In a drone's drum, one level carries the power distribution. Positions are x, y from the drum's axis, in mm.

- Four hexagonal M5 posts, 8 across flats, stand at (±70, ±60) below and go on above.
- Round power board, 120 across, on six M3 standoffs with 4.2 shanks, at radius 54, the first at 36 degrees. Wires drop through its middle.
- Main switch, 52 x 32, centred at (0, -100), held by M3 screws from below at 18 to each side. A small plug enters its underside in the middle.
- Two leads pass down at (±26, 103), in grommets that need 14 mm holes.
- It must pass a 252 opening.
- Board and switch weigh 0.4 kg at most; a hard landing makes that 90 N.
- 120 a year.

All it has to do is hold units flat between posts, so it is a plain laser-cut sheet with no bends. 5052 at 1.52 mm suits the standoffs, which are clinched into 4.2 mm holes, and the grommets, which take 1.5 mm sheet.

The switch at one end and the leads at the other set the length, 236 mm. The width is 160 mm, which leaves 10 mm outside the posts' centres. With 58 mm corner radii the deck's farthest point is 122 mm from the axis, so it passes the opening's radius of 126.

An 88 mm hole in the middle saves mass and clears the wires that drop through the board. It still leaves about 8 mm of metal inside the standoffs' holes. Under the switch a 10 mm hole passes its plug. The posts clamp the sheet through 5.5 mm holes, so loads from higher levels go down the posts and only squeeze the deck between their ends, without bending it.

CAD program (CadQuery, mm):

```python
"""Power deck."""

import math
import cadquery as cq

ARM_ANGLES = [60 - 60 * k for k in range(6)]  # rotors 1 to 6, clockwise from the nose
SHEET = 1.52  # decks
CLEAR = {3: 3.4, 4: 4.5, 5: 5.5, 6: 6.6}
POST_X = 70
POST_Y = 60
POSTS = [(x, y) for x in (-POST_X, POST_X) for y in (-POST_Y, POST_Y)]
SIDE_LEAD_X, LEAD_Y = 26, 103  # where the battery plug's leads hang
CHARGE_AT = (SIDE_LEAD_X, LEAD_Y)
CLINCH_D = 4.2
POWER_DECK_SIZE = (160, 236)
POWER_DECK_CORNER = 58
PDB_SCREW_R = 54
PDB_SCREW_ANGLE = -24
SWITCH_AT = (0, -100)
SWITCH_SCREWS = [(-18, 0), (18, 0)]
MONITOR_WAY = (-SIDE_LEAD_X, LEAD_Y)
LEAD_HOLE_D = 10
GROMMET_HOLE = 14


def polar(r, angle):
    return r * math.cos(math.radians(angle)), r * math.sin(math.radians(angle))


def shifted(points, at):
    return [(x + at[0], y + at[1]) for x, y in points]


def holes(points, d):
    return cq.Workplane("XY").pushPoints(points).circle(d / 2).extrude(SHEET)


PDB_SCREWS = [polar(PDB_SCREW_R, a + PDB_SCREW_ANGLE) for a in ARM_ANGLES]
POWER_SCREWS = shifted(SWITCH_SCREWS, SWITCH_AT)


def make_power_deck():
    return (
        cq.Workplane("XY")
        .rect(*POWER_DECK_SIZE)
        .extrude(SHEET)
        .edges("|Z")
        .fillet(POWER_DECK_CORNER)
        .cut(holes(POSTS, CLEAR[5]))
        .cut(holes(POWER_SCREWS, CLEAR[3]))
        .cut(holes(PDB_SCREWS, CLINCH_D))
        .cut(holes([SWITCH_AT], LEAD_HOLE_D))
        .cut(holes([MONITOR_WAY, CHARGE_AT], GROMMET_HOLE))
        .cut(holes([(0, 0)], 2 * (PDB_SCREW_R - 10)))
    )


result = make_power_deck()
```
